- Sealing ring in the face of a valve disc. The valve holds air in a compressor's vessel up to 4.3 bar, and stops the customer's network from flowing back.
- Groove in the steel disc: 26 mm mean diameter, 3 mm wide, 1.6 deep. The ring must stay in it when air rushes past.
- Opposite: a flat machined aluminium seat, 23 to 32 mm across.
- When the valve is shut, the disc's metal rim rests on the seat. The ring must be tight by then and must not hold the rim off.
- A spring closes the disc with 228 N. Reverse pressure reaches 11.5 bar.
- Compressed air with traces of oil, up to 115 °C.
- Yearly need: 800.

Rubber has to seal here while metal carries the load. I choose FKM, for hot air with oil in it, and vulcanise it into the finished groove on a bonding primer. A loose ring could be blown out when the valve opens.

The bead is 2 mm high in a groove of 1.6, so it stands 0.4 mm proud. When the rim lands, the rubber is squeezed by 0.4 / 2 = 20%, and no further.

Rubber keeps its volume, so it needs somewhere to go. The foot fills the groove's 3 mm for bonding, but above it the bead tapers from 2.4 to 0.9 mm. Its section is 3.8 mm² in a groove of 4.8, which leaves 1 mm² to bulge into.

The narrow, rounded tip touches on a 26 mm circle. That circle also sets the opening pressure: 228 / (π × 13²) = 0.43 MPa, or 4.3 bar.

The model, in CadQuery:

```python
"""Shutter seal."""

import cadquery as cq

SHUTTER_BEAD_R = 13
BEAD_GROOVE = (3, 1.6)
BEAD_PROUD = 0.4

radius = SHUTTER_BEAD_R

half, depth = BEAD_GROOVE[0] / 2, BEAD_GROOVE[1]
side = [(half, depth), (half, depth - 0.4), (half - 0.3, depth - 0.4), (0.45, -BEAD_PROUD)]
bead = (
    cq.Workplane("XZ")
    .polyline([(radius + r, z) for r, z in side] + [(radius - r, z) for r, z in side[::-1]])
    .close()
    .revolve(360, (0, 0, 0), (0, 1, 0))
    .faces("<Z")
    .edges()
    .fillet(0.5)
)

result = bead
```
